Owners refill a window cleaning robot through a hole in the underside of its tank, and this part closes that hole. Measure from the tank's underside on the hole's axis.

- Hole: 8.2 mm at the underside, narrowing to 8.0 mm, 4.5 mm long, with free space in the tank beyond it.
- The robot's floor covers the tank from 0 to 2.5 mm below the underside. A slot in it, 13 mm wide with round ends, runs from the hole's axis to a centre 18 mm away.
- Turning parts pass 4.5 mm below the underside. One of them, the cleaning pad, covers the hole and the slot; the owner pulls it off its wheel before filling.
- It must hold back 100 mm of water with the robot in any position.
- Wet fingers open and close it, without a tool, hundreds of times.
- 50,000 are needed a year.

Sealing a plain moulded hole again and again calls for something soft that water and cleaning liquid don't harm, so the cap is moulded in silicone.

Its plug is 8.6 mm across in a hole of 8.0 to 8.2 mm and presses on the wall all along. It is a hollow sleeve with a 1.8 mm wall, which gives way as it goes in. Beyond the hole it swells to a 9.4 mm bead that snaps out behind the edge and keeps the cap from creeping out. The bead strips off the mould in the same way. An 11 mm head, 1.6 mm thick, stops the cap at the underside.

A tab reaches 12 mm from the axis into the slot, and 12.5 mm of slot stays free for a fingertip. The tab is cranked 1.5 mm away from the tank, so that a nail gets under it. Its lowest face is then 3.1 mm down, still clear of the cloth.

The model, in CadQuery:

```python
"""Filler cap."""

import cadquery as cq

FILLER_D = 8
FILLER_H = 4.5
CAP_D = 11
CAP_T = 1.6
CAP_TAB_L = 12
CAP_TAB_W = 5.5
CAP_TAB_LIFT = 1.5


def tab_line(drop):
    """The side view of the filler cap's tab, drop under its upper face. It is cranked away from the tank, so that a fingertip gets under it."""
    return [(x, -lift - drop) for x, lift in ((0, 0), (CAP_D / 2 + 0.5, 0), (CAP_D / 2 + 3, CAP_TAB_LIFT), (CAP_TAB_L, CAP_TAB_LIFT))]


tab = (
    cq.Workplane("XZ")
    .polyline(tab_line(CAP_T) + tab_line(0)[::-1])
    .close()
    .extrude(CAP_TAB_W / 2, both=True)
    .edges("|Z")
    .edges(">X")
    .fillet(CAP_TAB_W / 2 - 0.5)
)

disc = cq.Workplane("XY").circle(CAP_D / 2).extrude(-CAP_T)

r = FILLER_D / 2 + 0.3
plug = (
    cq.Workplane("XZ")
    .polyline([(r - 1.8, 0), (r, 0), (r, FILLER_H), (r + 0.4, FILLER_H + 0.4), (r - 0.6, FILLER_H + 2), (r - 1.7, FILLER_H + 2)])
    .close()
    .revolve(360, (0, 0, 0), (0, 1, 0))
)

result = tab.union(disc).union(plug)
```
